Supports the flat front part of a sheet cover over an electrics bay.

- Datum: machine centreline, x rearward, z up.
- Side plates: inner faces 612 mm apart.
- Cover: underside at z 578.5; three M6 screws from above at x 302, y 0 and ±270.
- A foam seal lies along each side plate, inward to y ±293.5. The steel ledge under it has its underside at z 573.5. Neither may be disturbed.
- Motor drivers stand in front, at x 267 to 308. Their upper screws, at z 567 and y -175, -105, -70, 0, 35 and 105, must be reached from behind with a screwdriver.
- Load: a hand leaning on the cover, 200 N at mid-span.
- Damp air; the chassis is coated after welding.
- Yearly need: 400.

An angle folded from 2 mm DC01 gives a flat seat for the cover and a web for stiffness. The flange is 26 mm wide and takes three M6 press-in nuts.

The flange stops at y ±292.5, 1 mm short of the seals. Only the web runs on to the side plates, where it is welded. There its top drops to z 570.5, 3 mm under the ledges.

The web is 25 mm deep and stands at x 316 to 318, behind the drivers, so it would block their upper screws. Six 10 mm holes let the screwdriver through. They end 2.5 mm from the bend and would be pulled oval by it, so they are drilled after folding.

One of these holes and one nut's hole lie at mid-span, the worst place. With 200 N there, 30.6 N m on the remaining 259 mm³ gives 118 MPa, below the 140 MPa that soft DC01 yields at.

CAD program (FreeCAD, mm):

```python
"""Cover rail. Through the holes in its web a screwdriver reaches the motor drivers' upper screws."""

import FreeCAD as App
import Part
from FreeCAD import Vector
from math import cos, radians, sin

SIDES = (-1, 1)  # left, right


def square(dx, dy, at=(0, 0)):
    return [(at[0] + i * dx / 2, at[1] + j * dy / 2) for i in SIDES for j in SIDES]


PLATE_T, SKIN_T = 4, 1.5
OUTER_Y = 310
INNER_Y = OUTER_Y - PLATE_T
TOP_Z = 580
HOOD_GAP = 0.5
SEAL = (12, 4.5)
BAY_RAIL_T = 2
COVER_RAIL = (26, 25)
COVER_SCREW_YS = (-270, 0, 270)
COVER_SCREW_X = 302
COVER_RAIL_X = COVER_SCREW_X + 16
DRIVER_YS = (-140, -35, 70)
DRIVER_Z = 506
DRIVER_SCREWS = square(70, 122)
CLINCH_HOLE = {4: 5.4, 5: 6.4, 6: 8.7}


def bent(x, top, width, height, y, t, radius):
    """The section at y of a sheet bent into an angle, with its outer corner at x and top and this inside radius in its bend."""
    outer = radius + t
    centre = Vector(x - outer, y, top - outer)

    def on_bend(r, angle):
        return centre + Vector(r * cos(radians(angle)), 0, r * sin(radians(angle)))

    web_end = [Vector(x - t, y, top - height), Vector(x, y, top - height)]
    flange_end = [Vector(x - width, y, top), Vector(x - width, y, top - t)]
    edges = [
        Part.LineSegment(web_end[1], on_bend(outer, 0)),
        Part.Arc(on_bend(outer, 0), on_bend(outer, 45), on_bend(outer, 90)),
        Part.LineSegment(on_bend(outer, 90), flange_end[0]),
        Part.LineSegment(flange_end[0], flange_end[1]),
        Part.LineSegment(flange_end[1], on_bend(radius, 90)),
        Part.Arc(on_bend(radius, 90), on_bend(radius, 45), on_bend(radius, 0)),
        Part.LineSegment(on_bend(radius, 0), web_end[0]),
        Part.LineSegment(web_end[0], web_end[1]),
    ]
    return Part.Face(Part.Wire([edge.toShape() for edge in edges]))


def bores(part, places, way, d, depth):
    """Cuts holes along `way` in the part, from depth before each place to depth behind it."""
    return part.cut([Part.makeCylinder(d / 2, 2 * depth, place - way * depth, way) for place in places])


SEAL_Y = INNER_Y - HOOD_GAP - SEAL[0] / 2

ACCESS_YS, ACCESS_Z, ACCESS_D = [y + u for y in DRIVER_YS for u, v in DRIVER_SCREWS if v > 0], DRIVER_Z + DRIVER_SCREWS[-1][1], 10

x, top = COVER_RAIL_X, TOP_Z - SKIN_T

# A rail that stops short of the seals; its web runs on under the ledges to the side plates.
end_y = SEAL_Y - SEAL[0] / 2 - 1
section = bent(x, top, COVER_RAIL[0], COVER_RAIL[1], -end_y, BAY_RAIL_T, BAY_RAIL_T)
rail = section.extrude(Vector(0, 2 * end_y, 0))
web = Part.makeBox(BAY_RAIL_T, 2 * INNER_Y, COVER_RAIL[1] - 8, Vector(x - BAY_RAIL_T, -INNER_Y, top - COVER_RAIL[1]))
rail = rail.fuse(web).removeSplitter()

rail = bores(rail, [Vector(COVER_SCREW_X, y, top) for y in COVER_SCREW_YS], Vector(0, 0, 1), CLINCH_HOLE[6], BAY_RAIL_T)
rail = bores(rail, [Vector(x, y, ACCESS_Z) for y in ACCESS_YS], Vector(1, 0, 0), ACCESS_D, BAY_RAIL_T)

result = rail.removeSplitter()
Part.show(result)
```
